The motors and electronics of a pool robot sit in a sealed housing, open at the bottom. We need its cover, which also carries the control board. It must stay dry at 2.5 m, 0.025 N/mm².

Datum is the centre of the housing's flat sealing face, 106 x 264 mm. The opening is 68 x 242. Ten screw pilots for 4.2 mm screws lie 48.5 mm either side, at 0, ±58 and ±116 along the length. The gasket is an endless round EPDM cord, 3.5 mm thick, with a centre line of 79.4 x 251.4 and corners of 9.

The board is 56 x 150 x 1.6, with 3.2 mm holes at ±23 and ±70; its pins stick out 2.1 mm below. A drying capsule, 30 mm across and 23.5 high, goes at -98 along the length, under a gearbox whose underside is 9 mm above the face. The cover may reach 23 mm below the face.

Glass-filled PP is stiff, cheap and indifferent to pool water. The cover is a tray with a 3 mm floor, 18 mm deep overall. At depth the floor, 70 mm wide inside, sees about 0.025 x 70² / (2 x 3²) = 7 MPa.

The gasket's groove is 4.4 mm wide and 2.7 deep, which squeezes the cord by 23% and leaves it room to spread. The groove's rims and ten bosses end level with the sealing face, so the screws pull plastic on plastic and can't crush the cord. The screws stand outside the gasket. The mould's core forms the whole groove, with no parting line across it to leak.

Four pillars hold the board 6 mm above the floor, clear of its pins. Their 2.4 mm holes are blind and leave 2 mm of floor. The floor lies 15 mm below the face, so the capsule ends 0.5 mm under the gearbox, which keeps it in its 8 mm high cup.

The model, in CadQuery:

```python
"""Motor cover. Tray that carries the board and the desiccant, with the gasket's groove in its flange.
The housing's sealing face lies at z = -30, with its centre on the z axis; y runs along the length, and z up into the housing."""

import cadquery as cq

STOUT = 3  # the floor's thickness
DRAFT = 0.01  # ribs, bosses and bores, as a slope
LEAN = 0.018  # outer walls, as a slope
COVE = 1.5  # radius of inside corners
BOSS = 9
CLEAR = 4.6
BLOCK_H = 30
FLANGE_X, FLANGE_Y, FLANGE_SCREW_X, FLANGE_SCREW_Y = 53, 132, 48.5, (-116, -58, 0, 58, 116)
TRAY_Z, FLANGE_UNDER = -48, -35.7
GROOVE_W = 4.4
GROOVE_DEPTH = 2.7
GASKET_X = 39.7
GASKET_Y = 125.7
GASKET_R = 9
BOARD_Z = -39
BOARD_HOLE = (23, 70)
DESICCANT_Y = -98
SIDES = (-1, 1)


def outline(u, v, radius):
    """A centred rectangle with round corners."""
    return cq.Sketch().rect(u, v).vertices().fillet(radius).reset()


def grown(size, by):
    """The same outline with every side moved outward."""
    u, v, radius = size
    return u + 2 * by, v + 2 * by, radius + by


def prism(size, start, end, draft):
    """An outline drawn from one height to another; it narrows on the way by the slope of its draft."""
    first = outline(*size)
    last = outline(*grown(size, -draft * abs(end - start)))
    return (
        cq.Workplane("XY", origin=(0, 0, start))
        .placeSketch(first, last.moved(cq.Location(cq.Vector(0, 0, end - start))))
        .loft(ruled=True)
    )


def pegs(points, d, start, end, draft=DRAFT):
    """Round bosses or core pins of diameter d at their start."""
    length = end - start
    cone = cq.Solid.makeCone(d / 2, d / 2 - draft * length, length)
    return (
        cq.Workplane("XY", origin=(0, 0, start))
        .pushPoints(points)
        .eachpoint(lambda loc: cone.moved(loc), useLocalCoordinates=True)
    )


FLANGE_SCREWS = [(side * FLANGE_SCREW_X, y) for side in SIDES for y in FLANGE_SCREW_Y]
BOARD_HOLES = [(i * BOARD_HOLE[0], k * BOARD_HOLE[1]) for i in SIDES for k in SIDES]


def gasket_path(by=0):
    return grown((2 * GASKET_X, 2 * GASKET_Y, GASKET_R), by)


floor, groove = TRAY_Z + STOUT, -BLOCK_H - GROOVE_DEPTH

# tray and flange, with a cove where they meet
cover = (
    prism(gasket_path(-GROOVE_W / 2), FLANGE_UNDER, TRAY_Z, LEAN)
    .union(prism((2 * FLANGE_X, 2 * FLANGE_Y, 8), groove, FLANGE_UNDER, LEAN))
    .edges(
        cq.selectors.BoxSelector(
            (-GASKET_X, -GASKET_Y, FLANGE_UNDER - 0.1),
            (GASKET_X, GASKET_Y, FLANGE_UNDER + 0.1),
        )
    )
    .fillet(COVE)
)

# raised rim and screw pads
cover = cover.union(prism(gasket_path(GROOVE_W / 2 + 2), groove, -BLOCK_H, LEAN))
cover = cover.union(pegs(FLANGE_SCREWS, BOSS - 0.6, groove, -BLOCK_H))

# gasket groove
cover = cover.cut(
    prism(gasket_path(GROOVE_W / 2), groove, -BLOCK_H, -LEAN)
    .cut(prism(gasket_path(-GROOVE_W / 2), groove, -BLOCK_H, LEAN))
)

# inside of the tray
cover = cover.cut(
    prism(gasket_path(-GROOVE_W / 2 - 2.7), -BLOCK_H, floor, LEAN)
    .faces("<Z")
    .edges()
    .fillet(COVE)
)

# board bosses and desiccant ring
cover = cover.union(pegs(BOARD_HOLES, 6.4, floor, BOARD_Z))
cover = cover.union(
    pegs([(0, DESICCANT_Y)], 33.6, floor, floor + 8)
    .cut(pegs([(0, DESICCANT_Y)], 29.85, floor, floor + 8, -DRAFT))
)

# screw holes
cover = (
    cover.copyWorkplane(cq.Workplane("XY", origin=(0, 0, BOARD_Z)))
    .pushPoints(BOARD_HOLES)
    .hole(2.4, BOARD_Z - floor + 1)
    .copyWorkplane(cq.Workplane("XY", origin=(0, 0, -BLOCK_H)))
    .pushPoints(FLANGE_SCREWS)
    .hole(CLEAR)
)

result = cover
```
